Inside a robot's spring balancer a hollow steel pull rod, bored to 38.1 mm and honed, slides 166 mm over a fixed guide bar, and a bush on the bar's end must keep the rod central. The bar is 31.75 mm thick with a grease passage through it, and its end can be turned down to 28.06 mm for as long a seat as the bush needs. The side load is about 400 N, from the weight of rod, piston and springs, and the stroke repeats with every robot cycle over three shifts; grease is renewed only at service.

Slow strokes, little load and rare greasing suit a plain bronze sleeve, so this one is turned from phosphor bronze. It runs on steel without seizing when the grease gets thin.

The bore is 28 mm on a seat of 28.06, and that press fit alone holds it. Outside it measures 37.9 mm, which leaves 0.2 mm in the rod's bore for grease and for the slight growth from pressing.

At 40 mm long, about the same as its diameter, it doesn't tilt and bind in the bore. The pressure is 400 / (37.9 × 40) = 0.26 MPa, so wear should be slow. All edges have 1 mm chamfers: inside they start the press fit, and outside they keep the bush from scraping grease off the bore.

CAD program (FreeCAD, mm):

```python
"""Guide bush."""

import FreeCAD as App
import Part
from FreeCAD import Vector

GUIDE = (31.75, 305, 28, 22)
GUIDE_BUSH = (37.9, 40)


def sleeve(bore_d, outer, length, edge):
    bore_r, outer_r = bore_d / 2, outer / 2
    return [
        Vector(bore_r + edge, 0, 0),
        Vector(outer_r - edge, 0, 0),
        Vector(outer_r, 0, edge),
        Vector(outer_r, 0, length - edge),
        Vector(outer_r - edge, 0, length),
        Vector(bore_r + edge, 0, length),
        Vector(bore_r, 0, length - edge),
        Vector(bore_r, 0, edge),
    ]


points = sleeve(GUIDE[2], *GUIDE_BUSH, edge=1)

profile = Part.Face(Part.makePolygon(points + points[:1]))
result = profile.revolve(Vector(0, 0, 0), Vector(0, 0, 1), 360)
Part.show(result)
```
